Pickers read and tap their orders on a touch screen at the top of a mobile robot's mast. This housing holds the screen on its tilting hinge. Datum: the middle of the glass.

- Screen: 163 × 237 × 8 mm with corners rounded to 5 mm, upright, 480 g, held by adhesive tape round its back
- Its cable socket, 16 × 10 mm and 6 proud, is on the back, 16 mm below the middle
- Hinge leaf: 56 × 40 mm, centred 16 mm below the middle; four M4 threads, 40 mm across by 24 up; a 16 mm bore through which the cable's plug comes
- The hinge slips at 2.5 N m, and has a fixed stop at each end of its 30° tilt
- Seen from all sides; no cable or screw may show
- At most 190 × 270 mm, and 40 deep
- Indoors, wiped clean
- 300 a year

The back is in full view and the inside must hide a cable, so this is a shell with a shaped back. A mould for it would not pay at 300 a year; I print it in resin and paint it black.

The housing is 172 × 246 mm and 32 deep. The screen drops into a recess 8.1 mm deep with 0.3 mm of play each side, and its tape sticks to a ledge about 6 mm wide. Behind it a tapered room, 20 mm deep in the middle, takes the socket and leaves 14 mm for the plug. The socket faces the bore, so the plug reaches on into it and the cable leaves straight.

The rim is only 11 mm thick. From there four facets slope back to a flat pad of 64 × 96 mm, which covers the hinge leaf. A shallow panel is sunk 1 mm into each facet; the walls are about 4 mm thick, and 3 there.

The pad's floor is 4 mm thick. Its four screws go in from the front, before the screen covers them. At 2.5 N m each of the two upper or lower ones takes 2.5 / 0.024 / 2 = 52 N. At a stop the hinge can't slip, and a hand may load them more: 100 N on the top edge, 123 + 16 = 139 mm above the leaf's middle, makes 13.9 N m, and 13.9 / 0.024 / 2 = 290 N on each. That bends the floor at the pad's edge with about 6 × 290 / (π × 4²) = 35 MPa, so I take a resin with a strength of at least 50 MPa.

CAD program (CadQuery, mm):

```python
"""Screen housing, drawn lying on its back: the origin is the middle of the glass, which faces +z, and +y is up the screen."""

import cadquery as cq

BOND = 0.1  # thickness of the screen's tape
SCREEN, SCREEN_R, SCREEN_EDGE, SCREEN_DEPTH, SCREEN_PAD = (172, 246), 9, 11, 32, (64, 96)
TABLET = (163, 237)
TABLET_T = 8
CLEAR = {3: 3.4, 4: 4.5, 5: 5.5, 6: 6.6, 8: 9}  # clearance holes, ISO 273 medium
HINGE_DROP = 16
HINGE_BORE = 16
HINGE_HOLES = (40, 24)


def level(z):
    return cq.Workplane("XY", origin=(0, 0, z))


rim, pad, slope = (SCREEN[0] - 12, SCREEN[1] - 12), SCREEN_PAD, SCREEN_DEPTH - SCREEN_EDGE

housing = (
    level(0)
    .rect(*SCREEN)
    .extrude(-SCREEN_EDGE)
    .edges("|Z")
    .fillet(SCREEN_R)
    .faces("<Z")
    .edges()
    .chamfer(2)
    .faces(">Z")
    .edges()
    .chamfer(1)
)
back = level(-SCREEN_EDGE).rect(*rim).workplane(offset=-slope).rect(*pad).loft(ruled=True)
housing = housing.union(back)

facets = housing.faces("not |Z").filter(lambda f: f.Area() > 2000).vals()
for facet in facets:  # a sunk panel in each
    outline = facet.outerWire().offset2D(-9, "intersection")[0]
    inward = facet.normalAt().normalized() * -1
    housing = housing.cut(cq.Workplane(obj=cq.Solid.extrudeLinear(outline, [], inward)))

tablet = (
    level(0)
    .rect(TABLET[0] + 0.6, TABLET[1] + 0.6)
    .extrude(-TABLET_T - BOND)
    .edges("|Z")
    .fillet(SCREEN_R - 4)
)
hollow = (
    level(-TABLET_T)
    .rect(rim[0] - 8, rim[1] - 10)
    .workplane(offset=4 - SCREEN_DEPTH + TABLET_T)
    .rect(*pad)
    .loft(ruled=True)
)
hinge = cq.Workplane("XY", origin=(0, -HINGE_DROP, 0))
screws = hinge.rarray(*HINGE_HOLES, 2, 2).circle(CLEAR[4] / 2).extrude(-40)
bore = hinge.circle(HINGE_BORE / 2).extrude(-40)

result = housing.cut(tablet).cut(hollow).cut(screws).cut(bore)
```
